- The last buoyancy block in a tapering, flooded tail. Rated for 1,500 m; four a year.
- Datum: its fore face, which lies against the next block.
- Skin, inside radius: 204 mm at the datum, 197 at 30 mm, 190 at 60 mm.
- A steering unit of 118 mm radius slides through from behind during assembly.
- Four stringers, 25 mm wide, pass through at 18°, 162°, 228° and 312° from starboard over the top. Their inner faces run from radius 162 at the datum to 144 at 60 mm.
- Two M10 rods hold the stack, 158 mm to each side and 20 mm below the axis. They end 80 mm behind the datum and need a washer and lock nut, 13.4 mm together.
- It slides on from behind, before the stringers go in.

I want as much syntactic foam as the tail will hold. The outside is turned to 195 mm radius for the first 30 mm, then tapers to 187 mm, which keeps at least 2 mm off the skin. Cylinder and cone are quicker to turn than the skin's true curve and lose little. The bore of 122 mm radius leaves 4 mm around the steering unit.

At 60 mm long, the block leaves 20 mm of rod for washer and nut. The rods pass through 14 mm holes, so they needn't line up exactly along the stack.

The stringers slope, but sloping notches would need a tilted cutter. Straight notches, 26 mm wide, are cut right through instead, deep enough for the innermost point at radius 144. Their rounded ends reach radius 130 and leave 8 mm to the bore. The block holds about 3.8 l: 3.8 × (1.025 − 0.385) = 2.4 kg of lift.

CAD program (build123d, mm):

```python
"""Tip foam."""

from math import asin, cos, degrees, hypot, radians, sin, sqrt
from build123d import *

HULL_R = 533 / 2
WALL = 5
NOSE_ARCS = [(80, 40), (700, 13)]  # radius, and slope at its aft end; a third arc runs into the cylinder
TAIL_START, TAIL_ARCS = 2250, [(5000, 7.5), (1250, 35)]
UPPER_AZ = [18, 162]
LOWER_AZ = [228, 312]
RAIL_AZ = UPPER_AZ + LOWER_AZ
RAIL_W = 25
RAIL_H = 40
FRAME_T = 20
FOAM_GAP = 2.5
TAIL_FRAME_X = 2780
CONE_FOAM_T = (95, 95, 60)
CONE_FOAM_BORE_R = 122
FOAM_ROD = (158, -20)
TIP_NOTCH_R = 143


def polar(r, azimuth):
    return r * cos(radians(azimuth)), r * sin(radians(azimuth))


def hull_arcs():
    """The hull's profile as tangent arcs: centre station, centre radius, radius, first and last slope angle."""
    arcs, x, r, a = [], 0, 0, -90
    nose = [(radius, -slope) for radius, slope in NOSE_ARCS]
    for radius, b in [*nose, (None, 0), *TAIL_ARCS]:
        radius = radius or (HULL_R - r) / (1 - cos(radians(a)))
        x = TAIL_START if a == 0 else x
        cr, cx = r - polar(radius, a)[0], x - polar(radius, a)[1]
        arcs.append((cx, cr, radius, a, b))
        r, x, a = cr + polar(radius, b)[0], cx + polar(radius, b)[1], b
    return arcs


def skin(x, under=0):
    """Radius and slope angle at a station, so far under the skin."""
    for cx, cr, radius, a, b in hull_arcs():
        s = (x - cx) / (radius - under)
        if sin(radians(a)) - 1e-9 <= s <= sin(radians(b)):
            return cr + (radius - under) * sqrt(max(1 - s * s, 0)), degrees(asin(max(s, -1)))
    return HULL_R - under, 0


def facing(at, way):
    """A place whose z points along way."""
    return Location(Plane(at, z_dir=way))


def spots(points, z, way=1):
    return [facing((x, y, z), (0, 0, way)) for x, y in points]


def corners(profile):
    """A profile's points as (r, z, radius of the arc that ends there), with the chamfers worked in."""
    out = []
    for before, point, after in zip([profile[-1], *profile], profile, [*profile[1:], profile[0]]):
        if len(point) < 4:
            out.append((*point, 0)[:3])
            continue
        for other in (before, after):
            share = point[3] / hypot(other[0] - point[0], other[1] - point[1])
            out.append((point[0] + (other[0] - point[0]) * share, point[1] + (other[1] - point[1]) * share, 0))
    return out


def half_section(profile):
    points = corners(profile)
    with BuildSketch(Plane.XZ) as sketch:
        with BuildLine():
            for a, b in zip([points[-1], *points], points):
                RadiusArc(a[:2], b[:2], -b[2]) if b[2] else Line(a[:2], b[:2])
        make_face()
    return sketch.sketch


def turned(*profile, mode=Mode.ADD):
    """Revolves an anticlockwise (r, z) profile about z; a third number is the radius of a convex arc."""
    revolve(half_section(profile), Axis.Z, mode=mode)


def drill(places, d, depth, point=False, thread=None, sink=0, reamed=False):
    """Holes that go in along -z of each place. thread: (diameter, depth); sink: a countersink's diameter."""
    profile = [(0, -depth - (0.3 * d if point else 0)), (d / 2, -depth)]
    if thread and thread[1] < depth:
        profile += [(d / 2, -thread[1]), (thread[0] / 2, -thread[1])]
    elif thread:
        profile[1] = (thread[0] / 2, -depth)
    profile += [(d / 2, (d - sink) / 2), (sink / 2, 0)] if sink else [(profile[-1][0], 0)]
    bit = Solid.revolve(half_section([*profile, (0, 0)]).face(), 360, Axis.Z)
    with Locations(*places):
        add(bit, mode=Mode.SUBTRACT)


def foam_notches(r, azimuths):
    for a in azimuths:
        with Locations(Rot(0, 0, a) * Pos(r + RAIL_H, 0)):
            SlotCenterToCenter(2 * RAIL_H, RAIL_W + 1, mode=Mode.SUBTRACT)


FOAM_RODS = [(s * FOAM_ROD[0], FOAM_ROD[1]) for s in (-1, 1)]


def foam_r(x):
    return round(skin(x, WALL + FOAM_GAP)[0])


CONE_FOAM_X = [TAIL_FRAME_X + FRAME_T + sum(CONE_FOAM_T[:k]) for k in range(4)]


def tail_cone_foam(x0, x1, notch_r, screw_heads=()):
    with BuildPart() as part:
        turned((CONE_FOAM_BORE_R, 0), (foam_r(x0 + 30), 0), (foam_r(x0 + 30), 30), (foam_r(x1), x1 - x0), (CONE_FOAM_BORE_R, x1 - x0))
        with BuildSketch():
            Circle(HULL_R)
            foam_notches(notch_r, RAIL_AZ)
        extrude(amount=x1 - x0, mode=Mode.INTERSECT)
        drill(spots(FOAM_RODS, x1 - x0), 14, x1 - x0)
        if screw_heads:
            drill(spots(screw_heads, 0, -1), 16, 10, point=True)
    return part.part


result = tail_cone_foam(*CONE_FOAM_X[2:], TIP_NOTCH_R)
```
